We need 150 a year of this cover for the back and flanks of a robot finger's first link, which is 42 mm long between joints, 16.4 mm wide at the knuckle and 14.4 mm at the next joint, with a waist of 13.4 to 11.6 mm between them and a flat back 4 mm behind the joint axes. At the knuckle it must clear a round hood of 6.3 mm radius about the joint's axis, past which it turns by 90°, and seat a small brass guard, a chevron 1.3 mm wide and 1 mm thick, at its exposed edge; at the other end it stops short of shoulders 36.2 mm from the knuckle. It must also clear the two ears that hold the hood, 11.2 mm over both and 4.5 mm in radius about the knuckle's axis, and the link's two heels, which stand 5.8 mm behind that axis on the hand's side of it. A cord and a sensor lead run along the middle of the link's back, a rubber pad continues the finger's oval in front, and the cover takes knocks but no grip force.

An oval shell with skirts that reach round the link could be moulded without slides, in two halves that part at its widest line, but 150 a year hardly repay a mould. At this volume I print it in PA12 by laser sintering, which needs no tool.

The back rises 4.2 mm above the link at the knuckle and 3.2 mm at the far end. The skirts fill the link's waist with 0.1 mm of play and go on down to the pad, so the flanks are smooth; at the widest line they are about 1.2 to 1.4 mm thick. A groove 4.8 mm wide and 1.8 mm deep leaves way for cord and lead.

At the knuckle the edge is a pointed arch with legs at 42°. Underneath it is bored to 6.5 mm radius about the joint's axis, so the gap to the hood stays 0.2 mm at every angle. The guard lies in a recess at the point, where knocks land.

Two M1.6 screws, 22 mm from the knuckle, hold it, each on a 1 mm seat.

The part in build123d (millimetres):

```python
"""First cover."""

import math
from build123d import *

CLEARANCE = {1.6: 1.8, 2: 2.2, 2.5: 2.7, 3: 3.4, 4: 4.5, 6: 6.6}
BUSH_FLANGE = 0.35
END_PLAY = 0.1
LINK_H = 4
EAR_T = 1.8
KNUCKLE_W = 16.4
MIDDLE_JOINT_W = 14.4
FLANK_R, CROWN_LEAN, SKIRT_PLAY = 18, 8, 0.1
WAIST_Z = 5.8
WAIST_RUN = 9.5
ROOT_WAIST = 6.7
FAR_WAIST = 5.8
BLOCK_GAP = 7.6
BLOCK_SLOT = 8
TONGUE_GAP = 4.4
BLOCK_W, BLOCK_DEPTH, TONGUE_W = (gap + 2 * EAR_T for gap in (BLOCK_GAP, BLOCK_SLOT, TONGUE_GAP))
BIG_FORK, LUG_GAP, SMALL_FORK = (width + 2 * BUSH_FLANGE + END_PLAY for width in (BLOCK_W, BLOCK_DEPTH, TONGUE_W))
ROOT_SLOT = 7.5
SHOULDER = 5.8
FIRST_L = 42
SHORT_FIRST_L = 35
COVER_SCREW_X = 5.1
COVER_SEAT = 1
COVER_BORE = 3.8
FIRST_SCREW_Z = {FIRST_L: 22, SHORT_FIRST_L: 18}
ROOT_CROWN = 4.2
MIDDLE_CROWN = 3.2
ARCH_TOP, ARCH_SLOPE, ROOT_EDGE = 2.6, 42, -2.6  # the pointed arch in a first cover, and where its legs end
CHEVRON, CHEVRON_Y = (3.6, 1.3, 1), -7.2  # half span, width and thickness of the guard at its point
HOOD_R = (5.4, 6.3)
CUT = Mode.SUBTRACT
FOOT = (Align.CENTER, Align.CENTER, Align.MIN)
X = Vector(1, 0, 0)
Y = Vector(0, 1, 0)


def sin(degrees):
    return math.sin(math.radians(degrees))


def cos(degrees):
    return math.cos(math.radians(degrees))


def between(a, b, share):
    return a + (b - a) * share


def aim(at, along):
    return Location(Plane(at, z_dir=along))


def mouths(at, along, ahead=0.0):
    """One place or a list of them, with one direction or as many."""
    spots = at if isinstance(at, list) else [at]
    ways = along if isinstance(along, list) else [along] * len(spots)
    return Locations(*(aim(Vector(spot) - way * ahead, way) for spot, way in zip(spots, ways)))


def peg(at, along, d, length, mode=Mode.ADD):
    with mouths(at, along):
        Cylinder(d / 2, length, align=FOOT, mode=mode)


def countersink(at, along, d, across):
    with mouths(at, along, 0.1):
        Cone(across / 2 + 0.1, d / 2, (across - d) / 2 + 0.1, align=FOOT, mode=CUT)


def hole(at, along, d, depth, lead=0.0):
    with mouths(at, along, 0.1):
        Cylinder(d / 2, depth + 0.1, align=FOOT, mode=CUT)
    if lead:
        countersink(at, along, d, d + 2 * lead)


def level(points, z):
    return [(x, y, z) for x, y in points]


def slab(x, y, z, mode=Mode.ADD):
    with Locations((sum(x) / 2, sum(y) / 2, sum(z) / 2)):
        Box(abs(x[1] - x[0]), abs(y[1] - y[0]), abs(z[1] - z[0]), mode=mode)


def outline(points, mode=Mode.ADD):
    points = [tuple(p)[:2] for p in points]
    turning = sum(a[0] * b[1] - a[1] * b[0] for a, b in zip(points, points[1:] + points[:1]))
    Polygon(*(points if turning > 0 else points[::-1]), align=None, mode=mode)


def symmetric(half):
    return [*half, *[(-u, v) for u, v in reversed(half)]]


def flank(width, y=LINK_H):
    """Half a digit's width, so far off its widest line."""
    return width / 2 - FLANK_R + math.sqrt(FLANK_R ** 2 - y ** 2)


def crown_points(width, height, side):
    """The oval from flank to flank, over a link's back (side -1) or front (1)."""
    a, b = flank(width) / cos(CROWN_LEAN), height / (1 - sin(CROWN_LEAN))
    return [(a * cos(t), side * (LINK_H + b * (sin(t) - sin(CROWN_LEAN)))) for t in (between(CROWN_LEAN, 180 - CROWN_LEAN, k / 10) for k in range(11))]


def crown(rows, side, skirts=()):
    """A body on a link's back or front, through rows of z, width and height; skirts: the levels through which it goes on round the flanks."""
    sections = []
    for z, width, height in rows:
        down = [(flank(width, y), y) for y in skirts]
        points = [*down, *crown_points(width, height, side), *[(-x, y) for x, y in down[::-1]]]
        arc = Edge.make_spline(level(points, z), parameters=list(range(len(points))))
        sections.append(Face(Wire([arc, Edge.make_line(arc @ 1, arc @ 0)])))
    loft(sections)


def link_width(z, length, root=KNUCKLE_W, end=MIDDLE_JOINT_W):
    return between(root, end, z / length)


def waist(end_z, end_half):
    """Half the plan of a link, from the step behind its knuckle cheeks."""
    return [(ROOT_WAIST, WAIST_Z), (ROOT_WAIST, WAIST_RUN), (end_half, end_z)]


ROOT_CHEEKS = [(KNUCKLE_W, -10), (KNUCKLE_W, WAIST_Z)]


def screw_pair(x, z, y):
    return [(side * x, y, z) for side in (1, -1)]


def cover_fixing(x, z, back=LINK_H):
    """The counterbores of a cover's two screws; they run out through its sloping sides."""
    peg(screw_pair(x, z, -back - COVER_SEAT), -Y, COVER_BORE, 8, CUT)
    hole(screw_pair(x, z, -back), -Y, CLEARANCE[1.6], 8)
    for side in (1, -1):
        slab((side * x, side * 10), (-back - COVER_SEAT, -12), (z - COVER_BORE / 2 + 0.6, z + COVER_BORE / 2 - 0.6), CUT)


SKIRTS = (LINK_H - SKIRT_PLAY, 2, 0, -1.6, -2.9)


def link_room(plan):
    """Takes the link's waist, and its cheeks whole, out of a cover."""
    with BuildSketch(Plane.XZ.offset(LINK_H)) as room:
        outline(symmetric([(x + SKIRT_PLAY, z + SKIRT_PLAY * (1 if z < WAIST_RUN else -1)) for x, z in plan]))
    extrude(room.sketch, amount=-20, mode=CUT)


def pointed(top, half):
    """The arch's two legs."""
    drop = half * math.tan(math.radians(ARCH_SLOPE))
    return [(-half, top - drop), (0, top), (half, top - drop)]


def chevron(play=0.0):
    half, width, _ = CHEVRON
    outline([*pointed(ARCH_TOP - play, half + play), *pointed(ARCH_TOP + width / cos(ARCH_SLOPE) + play, half + play)[::-1]])


length = FIRST_L

end = length - SHOULDER - 0.3
with BuildPart() as cover:
    crown([(z, link_width(z, length), between(ROOT_CROWN, MIDDLE_CROWN, z / end)) for z in (ROOT_EDGE, end / 2, end)], -1, SKIRTS)
    link_room([*ROOT_CHEEKS, *waist(length - SHOULDER, FAR_WAIST)])
    slab((-10, 10), (-BLOCK_DEPTH / 2 - 0.2, 0), (-5, -0.5), CUT)  # clear of the link's heels
    slab((-BIG_FORK / 2, BIG_FORK / 2), (-LINK_H - 1.1, 0), (-5, ROOT_SLOT - 2), CUT)
    slab((-2.4, 2.4), (-LINK_H - 1.8, 0), (-5, length), CUT)  # way of the extensor and the sensor lead
    peg((-BLOCK_GAP / 2 - 0.3, 0, 0), X, 2 * HOOD_R[1] + 0.4, BLOCK_GAP + 0.6, CUT)
    with BuildSketch(Plane.XZ):
        outline(pointed(ARCH_TOP, KNUCKLE_W))
    extrude(amount=10, mode=CUT)
    with BuildSketch(Plane.XZ.offset(-CHEVRON_Y)):
        chevron(SKIRT_PLAY)
    extrude(amount=5, mode=CUT)
    cover_fixing(COVER_SCREW_X, FIRST_SCREW_Z[length])

result = cover.part
```
